- Holds a filter cloth in a long side wall of a pool robot's dirt basket. Two a basket, 40,000 a year.
- Datum: the wall's inner face, at the window's middle; mm.
- The wall is 2 thick. Its window is 216 wide and 166 high, with corners of 4.
- Cloth: woven polyester, 0.3 thick, with 0.15 openings.
- Water flows from inside the basket outward. When the cloth clogs, the pump pulls outward with up to 3 kPa, about 108 N in all. The panel must stay in its window.
- Inside the basket, 12 of depth is free.
- Fitted from inside by hand, without tools; owners hose it down.
- Chlorinated water, leaves and sand.

The suction pushes outward, so the frame sits inside the wall, with a flange that overlaps the window by 2 mm all round. A clogged cloth then presses it tighter. Eight barbs along the top and bottom edges snap behind the wall and only keep it from falling inward.

It is PP, moulded straight onto the cloth: no glue, and the barbs can flex. Bars 2.5 mm wide part it into twelve openings of about 50 x 51 mm, which support the cloth.

Bars only 3 mm deep would bow out of the window, so the three upright ones have ribs of 1.6 x 10 mm on the inside, within the 12 mm allowed. Each carries a strip 52.5 mm wide, 0.16 N/mm over 166 mm. With 354 mm⁴ and a modulus of 1,500 MPa it sags about 3 mm, at 11 MPa. The ribs' ends slope at 45 degrees down to the flange.

The part in FreeCAD (millimetres):

```python
"""Long mesh frame."""

import math
import FreeCAD as App
import Part
from FreeCAD import Vector

SIDES = (1, -1)
THIN = 2
FINE = 0.6
BARB = 0.7
MESH_W, MESH_Z, MESH_T, MESH_CELLS = (216, 52), (58, 224), 0.3, (4, 1)


def tan(degrees):
    return math.tan(math.radians(degrees))


def symmetric(right_half):
    return [*right_half, *[(-x, y) for x, y in right_half[::-1]]]


def prism(points, along):
    """A closed outline through 3D points, carried along a vector."""
    return Part.Face(Part.makePolygon([*points, points[0]])).extrude(along)


def rounded_box(width, height, r, bottom, top, x=0, y=0):
    """A box centred on x, y with rounded upright edges."""
    thick = top - bottom
    box = Part.makeBox(width, height, thick, Vector(x - width / 2, y - height / 2, bottom))
    return box.makeFillet(r, [e for e in box.Edges if e.BoundBox.ZLength > thick / 2])


def rib(x, end, root, tip, thick):
    """A drafted rib along y from -end to end, thick at its tip."""
    at_tip = thick / 2
    at_root = at_tip + abs(root - tip) * tan(FINE)
    section = [(x - at_tip, tip), (x + at_tip, tip), (x + at_root, root), (x - at_root, root)]
    return prism([Vector(px, -end, pz) for px, pz in section], Vector(0, 2 * end, 0))


MESH_H, MESH_R = MESH_Z[1] - MESH_Z[0], 4
MESH_BACK, MESH_CLIP_W, MESH_CLIP_Z = -1, 8, THIN + 0.1
MESH_RIB_T, MESH_RIB_H = 1.6, 10  # ribs inside the upright bars keep a clogged panel flat in its window


def mesh_clips(kind):
    """(x, 1 at the top or -1 at the bottom) of the barbs that hold a frame in its window."""
    cells = MESH_CELLS[kind]
    return [(MESH_W[kind] * ((k + 0.5) / cells - 0.5), s) for k in range(cells) for s in SIDES]


def mesh_size(kind):
    return MESH_W[kind] - 4, MESH_H - 4


kind = 0

wide, cells, edge = MESH_W[kind], MESH_CELLS[kind], MESH_H / 2

frame = rounded_box(wide + 4, MESH_H + 4, MESH_R + 2, MESH_BACK, 0)
notch_w = MESH_CLIP_W + 2
frame = frame.cut([
    Part.makeBox(notch_w, 4, 3, Vector(x - notch_w / 2, s * (edge + 1.8) - 2, MESH_BACK - 1))
    for x, s in mesh_clips(kind)
])

plug = rounded_box(wide - 0.4, MESH_H - 0.4, MESH_R, 0, THIN)
barb = [(edge - 2, THIN), (edge - 0.2, THIN), (edge - 0.2, MESH_CLIP_Z), (edge + BARB, MESH_CLIP_Z), (edge + BARB, THIN + 0.7), (edge - 0.4, THIN + 2.2), (edge - 2, THIN + 2.2)]
barbs = [
    prism([Vector(x - MESH_CLIP_W / 2, s * y, z) for y, z in barb], Vector(MESH_CLIP_W, 0, 0))
    for x, s in mesh_clips(kind)
]
frame = frame.multiFuse([plug, *barbs]).removeSplitter()

cell_w, cell_h = (wide - 6) / cells, (MESH_H - 6) / 3
frame = frame.cut([
    rounded_box(cell_w - 2.5, cell_h - 2.5, 2, -5, 5, (i - (cells - 1) / 2) * cell_w, (j - 1) * cell_h)
    for i in range(cells) for j in range(3)
])

end, crest = edge + 1.5, MESH_BACK - MESH_RIB_H  # the ribs run out on the flange at 45 degrees
side_view = prism(
    [Vector(-wide, y, z) for y, z in symmetric([(end, 0), (end, MESH_BACK), (end - MESH_RIB_H, crest)])],
    Vector(2 * wide, 0, 0),
)
ribs = [
    rib(x, end, 0, crest, MESH_RIB_T).common(side_view)
    for x in [(wide - 6) * (k / cells - 0.5) for k in range(1, cells)]
]
frame = frame.multiFuse(ribs).removeSplitter()

# moulded onto the mesh
frame = frame.cut(rounded_box(*mesh_size(kind), MESH_R, MESH_BACK, MESH_BACK + MESH_T))

result = frame.removeSplitter()
Part.show(result)
```
